- Guards the three motor leads along the underside of a drone's arm.
- Distances run along the arm from the craft's centre: body edge at 52.6 mm, rim of the turning motor at 113 mm.
- Arm: 13 mm wide, 3 mm thick, flat underneath. It has 2.4 mm holes at 73 and 105 mm, 4.3 mm to each side of its centre line. A cover on top of the arm is held through the same holes.
- Leads: 2.3 mm in diameter with silicone insulation. They carry up to 47 A in bursts and get warm.
- Propeller blades pass 20 mm below the arm.
- Loads are small: air blast and handling.
- Four to a craft, 400 a year.

Warm leads rule out a plastic that softens early, so this is PA12, sintered from powder. That also needs no tool.

Three leads side by side would take 6.9 mm, more than the screws leave between them. Stacked two and one they need 4.6 mm of width and 2.3 + 2.0 = 4.3 mm of height, so the channel is 4.9 x 4.6 mm. The body matches the arm at 13 mm wide and stands only 6.4 mm high, well clear of the blades. It is 39 mm long and, centred on the holes, ends at 108.5 mm, 4.5 mm short of the motor's rim.

Four blind 1.9 mm pilots take 2.2 mm thread-forming screws, driven from above through cover and arm, so one set of screws holds both pieces. The wall between pilot and channel is 0.9 mm, which is thin, and the screws must not be overdriven. The lower edges are rounded to only 1 mm. The pilots are 5.6 mm deep, and at their ends a rounding of 2.5 mm would leave only 0.4 mm of wall on the outside, too thin to sinter soundly. With 1 mm there is 0.8 mm, as much as below the pilots. The pilots can't be shallower instead: the screws are 9.5 mm long, give or take 0.8 mm, and pass 2 mm of cover and 3 mm of arm, so they enter 4.5 mm as a rule but up to 5.3 mm, and mustn't touch bottom.

CAD program (OpenSCAD, mm):

```openscad
// Wire channel.

$fn = 96;
eps = 0.01;

COVER_PILOT = 1.9;
CORNERS = [[-1, -1], [1, -1], [1, 1], [-1, 1]];
ARM_W = 13;
COVER_HOLES = [73, 105];  // along the arm from the centre
COVER_HOLE_SIDE = 4.3;  // across the arm
COVER_L = 39;
CHANNEL_H = 6.4;
CHANNEL = [4.9, 4.6];
EDGE_R = 1;  // small, to keep the wall at the pilots' ends

// One in each of the four quarters.
COVER_BORES = [for (c = CORNERS)
    [c[0] * (COVER_HOLES[1] - COVER_HOLES[0]) / 2, c[1] * COVER_HOLE_SIDE]];

module channel_profile() {
    difference() {
        hull() {
            translate([-ARM_W / 2, 0])
                square([ARM_W, CHANNEL_H - EDGE_R]);
            for (side = [-1, 1])
                translate([side * (ARM_W / 2 - EDGE_R), CHANNEL_H - EDGE_R])
                    circle(r = EDGE_R);
        }
        translate([-CHANNEL[0] / 2, -eps])
            square([CHANNEL[0], CHANNEL[1] + eps]);
    }
}

// Lies on its open face, upside down: on the craft this face meets the underside of the arm.
// x runs along the arm; x = 0 is midway between the holes, 89 mm from the craft's centre.
module wire_channel() {
    difference() {
        rotate([90, 0, 90])
            linear_extrude(height = COVER_L, center = true)
                channel_profile();
        for (p = COVER_BORES)
            translate([p[0], p[1], -eps])
                cylinder(d = COVER_PILOT, h = CHANNEL_H - 0.8 + eps);
    }
}

wire_channel();
```
